A pump stands on the lid of an oil tank and draws its oil from below. This part brings the oil up from a strainer, which hangs on it. All heights are measured down from the face of the pump's suction port.

- Pump port: 1/2 inch pipe thread, facing straight down, 15 mm of thread.
- Lid: from 39 to 44 mm, with a 34 mm hole on the port's axis. The hole's grommet suits a 21.3 mm outside diameter.
- Oil surface: at 85 mm with 28 L in the tank, at 107 mm with the minimum of 24 L.
- Tank floor: at 237 mm.
- Strainer: Rc1/2, 95 mm long, 160 g. It must stay wholly under oil, and unscrew downward without the lid coming off. Allow 11 mm of thread engagement at each joint.
- Flow: up to 13.8 L/min of ISO VG 32 mineral oil, under slight suction. No air may leak in.
- 400 needed a year.

The strainer's top must lie below 107 mm to stay under oil. It must also lie above 237 − 95 − 11 = 131 mm, or it meets the floor before its thread lets go. I put it at 128 mm: 21 mm under the lowest oil, and 14 mm clear of the floor for 11 mm of thread. With 11 mm screwed in at each end, the pipe is 150 mm long.

Ordinary half-inch steel pipe, 21.3 × 2.6 mm, fits the grommet and takes the thread directly, so it is only sawn, threaded and painted. The 16.1 mm bore has 204 mm², and 13.8 L/min flows through it at 1.1 m/s.

Both ends have an R1/2 taper thread, which tightens as it goes in and, with sealant, keeps air out. At the pipe's end the thread is cut about 1.2 mm deep into a cone already slightly smaller than the pipe. The 2.6 mm wall leaves 1 mm of steel there; a 2 mm wall would leave 0.4 mm.

The part in OpenSCAD (millimetres):

```openscad
// Suction pipe, upright as fitted. z = 0 is its top end, 11 mm above the face of the pump's port.

$fn = 96;

G12_D = 20.955;
SUCTION_D = 21.3;
SUCTION_WALL = 2.6;
SUCTION_L = 150;
PIPE_TAPER = 16;
GAUGE_LENGTH = 8.2;

// The cone of a pipe's taper thread: the diameter at its end, and its length.
SUCTION_END = G12_D - GAUGE_LENGTH / PIPE_TAPER;
SUCTION_CONE = PIPE_TAPER * (SUCTION_D - SUCTION_END);

bore = SUCTION_D - 2 * SUCTION_WALL;

// A round body about z, from its corners as [diameter, z].
module turned(profile) {
    rotate_extrude()
        polygon([for (p = profile) [p[0] / 2, p[1]]]);
}

turned([
    [bore, 0],
    [SUCTION_END, 0],
    [SUCTION_D, -SUCTION_CONE],
    [SUCTION_D, SUCTION_CONE - SUCTION_L],
    [SUCTION_END, -SUCTION_L],
    [bore, -SUCTION_L]
]);
```
